Each wheel shaft of a rail shuttle turns in two ball bearings, pressed on one after the other. Something must set the distance between their inner rings.

- Shaft: 25.01 mm diameter.
- Bearings 6005: 25 x 47 x 12 mm, inner ring 32 mm over its shoulder. The facing sides stand 24 mm apart.
- A second spacer of the same length, with a 42 mm bore, lies between the outer rings and stands still.
- The second bearing is pressed home against this part with up to 5 kN. None of that may pass through the balls.
- It turns with the shaft, up to 600 rpm.
- Four per vehicle, 1,200 a year.

The part carries pure compression between two ring faces, so it is a plain sleeve. What matters is its length of 24 mm and two parallel faces: if it were shorter than the outer spacer, pressing would load the balls sideways. With both at a bare 24 mm, that would be left to chance: turned to ±0.1 mm, this one could come out 0.2 mm the shorter. So its length is toleranced 24 +0.05/0 mm, and the outer spacer's designer is asked for 24 -0.05/-0.1 mm. This one is then the longer by 0.05 to 0.15 mm.

The outside is 31 mm, just under the inner ring's shoulder of 32, so it bears on the inner ring alone and stays 5.5 mm clear of the standing spacer. The bore is 25.2 mm and slides over the shaft without a press of its own.

That leaves a wall of 2.9 mm and an area of 256 mm². At 5 kN the stress is 5,000 / 256 = 20 MPa, so 6061 aluminium is strong enough and quick to cut. The sleeve shortens by 24 x 20 / 69,000 = 0.007 mm, and so stays longer than the outer spacer while the bearing is pressed home. It is turned from tube, which saves drilling out the middle.

The model, in build123d:

```python
"""Inner spacer."""

from build123d import *

WHEEL_BEARING = (25, 47, 12)  # 6005
INNER_BEARING_X = 292
OUTER_BEARING_X = 328


def outline(points, mode=Mode.ADD):
    """A polygon, wound so that its face looks up."""
    turn = sum(a[0] * b[1] - a[1] * b[0] for a, b in zip(points, [*points[1:], points[0]]))
    return Polygon(*(points if turn > 0 else points[::-1]), align=None, mode=mode)


def turned(profile):
    """A body of revolution about z, from its points (radius, z)."""
    with BuildPart() as body:
        with BuildSketch(Plane.XZ):
            outline(profile)
        revolve(axis=Axis.Z)
    return body.part


def ring(bore, outside, length, start=0):
    return turned([(bore / 2, start), (outside / 2, start), (outside / 2, start + length), (bore / 2, start + length)])


BEARING_SPACER = (42, WHEEL_BEARING[1] - 0.2, OUTER_BEARING_X - INNER_BEARING_X - WHEEL_BEARING[2])
INNER_SPACER = (WHEEL_BEARING[0] + 0.2, 31, BEARING_SPACER[2])  # length +0.05/0, and the outer spacer's -0.05/-0.1, so that this one is always the longer

result = ring(*INNER_SPACER)
```
